- Seals the underside of a small robot's base against coolant splash, IP65, at 0 to 40 °C.
- Base: a flat seat in a round recess of 200 mm, with a central opening of 172 mm. Six M4 threads lie on a 185 mm circle about the same centre, 60 degrees apart.
- Cover: a flat disc of 198 mm. Its screws have 5.5 mm shoulders that stand on the seat and hold the disc 1 mm away from it.
- The joint is static, and is opened now and then for service from below, so the seal must not fall out.
- 600 a year.

The gap is fixed at 1 mm, so the seal must be soft enough to close it without bowing the cover between screws. I choose closed-cell nitrile sponge: it resists coolant and oil, and does not soak them up. At 1.5 mm thick it is squeezed by a third.

The ring runs from 172 mm, flush with the opening, to 198 mm, flush with the cover. That makes it 13 mm wide. Six 6 mm holes clear the screw shoulders by 0.25 mm all round and leave 3.5 mm of foam on either side, so the seal is unbroken inside and outside each screw.

A steel-rule die cuts outline and holes in one stroke. The sponge is self-adhesive on one side, which holds it to the seat when the cover comes off.

The model, in build123d:

```python
"""Bottom gasket."""

import math
from itertools import count
from build123d import *

GASKET = 1.5
SHOULDER_HOLE = 6
BOTTOM_R = 99
BOTTOM_HOLE_R = 86


def polar(r, angle, about=(0, 0)):
    return about[0] + r * math.cos(math.radians(angle)), about[1] + r * math.sin(math.radians(angle))


def bolt_circle(d, count, start=0, about=(0, 0)):
    return [polar(d / 2, start + 360 * k / count, about) for k in range(count)]


def chain(bends):
    """A face bounded by arcs (start, middle, end) and single points, joined by straight lines."""
    edges = []
    for here, after in zip(bends, bends[1:] + bends[:1]):
        if len(here) == 3:
            edges.append(Edge.make_three_point_arc(*here))
        if (after[0] - here[-1]).length > 1e-5:
            edges.append(Edge.make_line(here[-1], after[0]))
    return Face(Wire(edges))


def outline(points, grow=0):
    """A polygon through (u, v) or (u, v, corner radius), with all sides moved outward by grow."""
    spots = [Vector(p[0], p[1]) for p in points]
    sense = math.copysign(1, sum(a.cross(b).Z for a, b in zip(spots, spots[1:] + spots[:1])))
    bends = []
    for k, p in enumerate(spots):
        a, b = (p - spots[k - 1]).normalized(), (spots[(k + 1) % len(spots)] - p).normalized()
        turn = math.atan2(a.cross(b).Z, a.dot(b))
        p = p + Vector(a.Y + b.Y, -a.X - b.X) * (sense * grow / (1 + a.dot(b)))
        if len(points[k]) < 3 or not points[k][2]:
            bends.append([p])
            continue
        r = max(points[k][2] + grow * math.copysign(1, turn * sense), 0.5)
        run = r * math.tan(abs(turn) / 2)
        bends.append([p - a * run, p + (b - a).normalized() * (math.hypot(r, run) - r), p + b * run])
    return chain(bends)


def disc(r, at=(0, 0)):
    return Face(Wire.make_circle(r, Plane((*at, 0))))


def across(axis, level):
    """The sketch plane across an axis: (y, z) across x, (x, z) across y, (x, y) across z; or one parallel to a given plane."""
    if isinstance(axis, Plane):
        return axis.offset(level)
    return {"x": Plane.YZ.offset(level), "y": Plane.XZ.offset(-level), "z": Plane.XY.offset(level)}[axis]


def pad(face, axis, start, end, mode=Mode.ADD):
    """Extrudes a face along an axis from one level to another."""
    way = across(axis, end).origin - across(axis, start).origin
    extrude(across(axis, start) * face, amount=way.length, dir=way.normalized(), mode=mode)


def on(face, level, points):
    """Places on a face ("+x", "-y", ... or a plane), each with its z pointing out of the face."""
    plane = across(face if isinstance(face, Plane) else face[1], level)
    out = plane.z_dir if isinstance(face, Plane) else Vector(*(float(face[0] + "1") * (face[1] == c) for c in "xyz"))
    return [Plane(plane.from_local_coords(tuple(p[:2])), plane.x_dir, out).location for p in points]


def sink(places, profile):
    cutter = Solid.revolve(Plane.XZ * outline(profile), 360, Axis.Z)
    with Locations(*places):
        add(cutter, mode=Mode.SUBTRACT)


def drilled(places, d, depth, blind=False):
    sink(places, [(0, 0), (d / 2, 0), (d / 2, -depth), (0, -depth - blind * d / 2 * math.tan(math.radians(20)))])


def less(face, points, r):
    """A face without the bosses that stand in it."""
    return face.cut(*[disc(r, p) for p in points]).faces().sort_by(SortBy.AREA)[-1]


BOTTOM_HOLES = bolt_circle(185, 6, 30)


def flat_piece(face, thick, holes=(), d=0):
    """A sheet piece or gasket, lying on z = 0."""
    with BuildPart() as part:
        pad(face, "z", 0, thick)
        drilled(on("+z", thick, holes), d, thick)
    return part.part


outer = disc(BOTTOM_R)
inner = disc(BOTTOM_HOLE_R)
holes = BOTTOM_HOLES
d = SHOULDER_HOLE
thick = GASKET

result = flat_piece((outer - less(inner, holes, 6.5)).face(), thick, holes, d)
```
